Between a pump drive's aluminium heat sink and its plastic housing we need a seal to IP54, in a room with air up to 40 °C and a sink that may reach 85 °C. Take the centre of the sink's flat face as origin. That face ends at x ±91. The housing's sealing land starts at x ±88 and y ±67.5 and runs outwards. Four round stops, 8 mm across, at (±64, ±75.5) hold the two faces 2.8 mm apart; the M4 screws pass through them, and they are the only clamping points. The housing is plastic, so keep the closing force low. The seal must stay on the housing while it is turned over and fitted. One per drive, 20,000 a year.

A soft closed-cell EPDM foam takes up unevenness with little force and stands the sink's heat. At 4 mm thick it is squeezed to 2.8 mm, or 30%. The stock is self-adhesive on one face, so the ring stays on the housing.

The ring is a plain frame, die-cut in one piece, 182 x 141.4 mm outside and 4 mm wide. Its width follows the sink's face. Its length keeps it 0.8 mm inside the stops, so no screw goes through the seal. Along the sides 3 mm of the width bears on the land.

The frame's area is about 2,490 mm². At 35 kPa it pushes back with at most 87 N, or 22 N per screw.

The model, in CadQuery:

```python
"""Rim gasket."""

import cadquery as cq

SINK_W = 182
BODY_R = 7
GASKET_T = 4
GASKET_W = 4
STOP_D = 8
STOP_PLAY = 0.8
SCREW_Y = 75.5

length = 2 * SCREW_Y - STOP_D - 2 * STOP_PLAY

opening = (
    cq.Workplane("XY")
    .rect(SINK_W - 2 * GASKET_W, length - 2 * GASKET_W)
    .extrude(GASKET_T)
    .edges("|Z")
    .fillet(BODY_R - GASKET_W)
)

result = (
    cq.Workplane("XY")
    .rect(SINK_W, length)
    .extrude(GASKET_T)
    .edges("|Z")
    .fillet(BODY_R)
    .cut(opening)
)
```
